- A carriage plate, 18 mm thick, runs into a buffer at each end of its travel. The buffer's axis is 1 mm above the plate's underside, so half of it would miss. This part gives it the rest of a face.
- Datum: the plate's underside, its end face and the buffer's axis.
- Buffer: 25 mm diameter, meeting the end face squarely.
- The plate can be tapped near that end, but other parts stand on it, so no screw may come out at its top. One of the two ends has an M6 hole through it, 23.4 mm from the axis on the guide block's side and 16 mm in from the end face.
- Room: 28 mm from the underside down to the beam. A guide block and a rack's teeth lie 34 mm to either side of the axis.
- Load: just under half of 4.7 kN, along the travel, in an unbraked crash.
- Quantity: 120 a year, one at each end of 60 carriages.

The buffer reaches 11.5 mm below the plate, so the block is 14 mm high and leaves another 14 mm to the beam. It is 50 mm wide, twice the buffer, and stays 9 mm clear of the guide block and the rack. Its front is set flush with the plate's end, so both meet the buffer together.

I mill it from 6061, 50 × 20 × 14 mm, with the corners rounded to 2 mm. Two M8 screws, 26 mm apart, go up into the plate. Their heads sink 8.5 mm so that nothing hangs below the block. An M8 × 20 then has 5.5 mm under its head and 14.5 mm of thread in the plate, and ends 3.5 mm short of the plate's top. Where the plate has its M6 hole, 5 mm of metal is left between that and the nearer M8. The 14 mm counterbores leave 3 mm of metal in front and behind.

The part in CadQuery (millimetres):

```python
"""Striker, drawn upside down: z = 0 lies against the plate's underside, and z points down to the beam.

The origin is in line with the buffer's axis, 10 mm in from the plate's end face.
"""

import cadquery as cq

CLEAR = {3: 3.4, 4: 4.5, 5: 5.5, 6: 6.6, 8: 9}
COUNTERBORE = {5: 9.5, 6: 11, 8: 14}
SINK = {5: 5.5, 6: 6.5, 8: 8.5}
STRIKER_W, STRIKER_D, STRIKER_H, STRIKER_SCREWS = 50, 20, 14, 26  # under the carriage plate's ends

striker = (
    cq.Workplane("XY")
    .box(STRIKER_W, STRIKER_D, STRIKER_H, centered=(True, True, False))
    .edges("|Z")
    .fillet(2)
    .faces(">Z")
    .workplane(origin=(0, 0, STRIKER_H))
    .rarray(STRIKER_SCREWS, 1, 2, 1)
    .cboreHole(CLEAR[8], COUNTERBORE[8], SINK[8])
)

result = striker
```
